Two drive shafts run the length of a robot's hollow forearm, close to loose motor cables. Each needs a fixed guard between shaft and cables.

Measure from the elbow axis. The shaft is 20 mm thick and turns at up to 4900 rpm. A web in the forearm has a 32.12 mm bore round the shaft's line, from 217 to 240 mm, and a bearing sits just behind it. Nothing else can hold the guard. At 682 mm a coupling hub of 28 mm diameter begins. The shaft is pushed in from the rear with this hub already on, and must find its way onto a pinion at the front.

From 526 mm on, a motor's flat side lies 21 mm from the shaft's line. The cables may press with about 20 N. Eighty a year.

A plain tube does the whole job: it keeps the cables off, and guides the hub forward when the shaft goes in. It is sawn from drawn 6061 tube, 32 mm outside with a 1 mm wall.

The 30 mm bore lets the 28 mm hub through with 1 mm all round. The outside fits the web's bore with 0.12 mm of play for adhesive, and stays 5 mm clear of the motor. Over so short a bond that play would let the far end droop by up to 2.7 mm and lead the hub off line, so the front end is held central on the shaft's line until the adhesive has set.

The tube runs from 220 to 675 mm. It has 20 mm of bond in the web, and stops 7 mm short of the hub. The other 435 mm stand free. A 20 N push at the tip bends it by 0.7 mm, while the shaft is 5 mm away. Its lowest natural frequency works out at about 160 Hz. That is well above the shaft's 82 turns a second but close to twice that, so the first arm should be checked for rattle.

The part in OpenSCAD (millimetres):

```openscad
// Shaft guard. It stands still between the shaft and the cables, and leads the front hub onto its pinion.

$fn = 96;

GUARD_D = 32;
GUARD_WALL = 1;
GUARD_X = [220, 675];

eps = 0.01;

// A cylinder or ring along z, from start to end.
module barrel(d, start, end, bore = 0) {
    translate([0, 0, start])
        difference() {
            cylinder(d = d, h = end - start);
            if (bore > 0)
                translate([0, 0, -eps])
                    cylinder(d = bore, h = end - start + 2 * eps);
        }
}

barrel(GUARD_D, GUARD_X[0], GUARD_X[1], bore = GUARD_D - 2 * GUARD_WALL);
```
